Something must end the upward travel of a sprung drive wheel, quietly, after exactly 10 mm. It sits round a fixed 10 mm steel post, inside the coil spring on that post. There are four in a robot, 6,000 a year.

Datum: the flat underside of the block at the post's top, which is 24 mm wide. The spring is 18 mm outside and 14.4 mm inside. It needs a seat 2 mm below the datum and pushes up on it. At ride height, the steel washer on the wheel's carrier lies 61 mm below the datum; it has a 10.5 mm hole and is 20 mm across. The washer rises with the wheel.

The worst blow is the laden robot on one wheel, 255 N on each post. The post may rub, and there will be no grease. Indoors, 0 to 40 °C.

The washer starts 61 mm down and must stop after 10, so the sleeve is 51 mm long. A 2 mm flange, 20 mm across, sits under the block; the spring presses on it and so holds the sleeve up without any fastening.

Acetal suits a part that may rub dry on steel and takes knocks quietly. At 6,000 a year it is moulded, which needs draft on such a long tube. Bore and outside therefore taper the same way: the bore from 10.2 mm at the tip to 11.2 at the flange, the outside from 12.8 to 13.8. The wall stays at about 1.3 mm throughout, so it cools evenly.

That leaves 0.1 mm round the post at the tip and 0.3 mm inside the spring. On the washer the tip bears on about 42 mm², so 255 N gives 6 MPa, which is low for acetal.

The part in FreeCAD (millimetres):

```python
"""Stop sleeve. Hangs inside the spring from its flange at z = 0, and ends the wheel's rise."""

import math
import FreeCAD as App
import Part
from FreeCAD import Vector


def slope(angle):
    return math.tan(math.radians(angle))


TRAVEL = 10
BASE_Z = 26
BASE_T = 6.35
BASE_TOP = BASE_Z + BASE_T
POST_D = 10
POST_L = 145
BLOCK_H = 10
BLOCK_FLOOR = 6
BUFFER_T = 3
BUSH_L = 29
BUSH_FLOOR = 3
SEAT_T = 2
CARRIER_H = BUSH_FLOOR + 2 * BUSH_L
CARRIER_Z = BASE_TOP + BLOCK_H + BUFFER_T + TRAVEL
DECK_Z = BASE_TOP + 2 * BLOCK_FLOOR + POST_L
SLEEVE_D, SLEEVE_FLANGE, SLEEVE_LIP = 13.6, 20, 2
SPRING_Z = CARRIER_Z + CARRIER_H + SEAT_T
SPRING_L = DECK_Z - BLOCK_H - SLEEVE_LIP - SPRING_Z
SLEEVE_L = SPRING_L + SLEEVE_LIP - TRAVEL

taper = SLEEVE_L * slope(0.55)
profile = Part.makePolygon([
    Vector(POST_D / 2 + 0.12, 0, -SLEEVE_L),
    Vector(SLEEVE_D / 2 - taper + 0.1, 0, -SLEEVE_L),
    Vector(SLEEVE_D / 2 + 0.1, 0, -SLEEVE_LIP),
    Vector(SLEEVE_FLANGE / 2, 0, -SLEEVE_LIP),
    Vector(SLEEVE_FLANGE / 2, 0, 0),
    Vector(POST_D / 2 + 0.12 + taper, 0, 0),
    Vector(POST_D / 2 + 0.12, 0, -SLEEVE_L),
])
sleeve = Part.Face(profile).revolve(Vector(0, 0, 0), Vector(0, 0, 1), 360)

result = sleeve
Part.show(result)
```
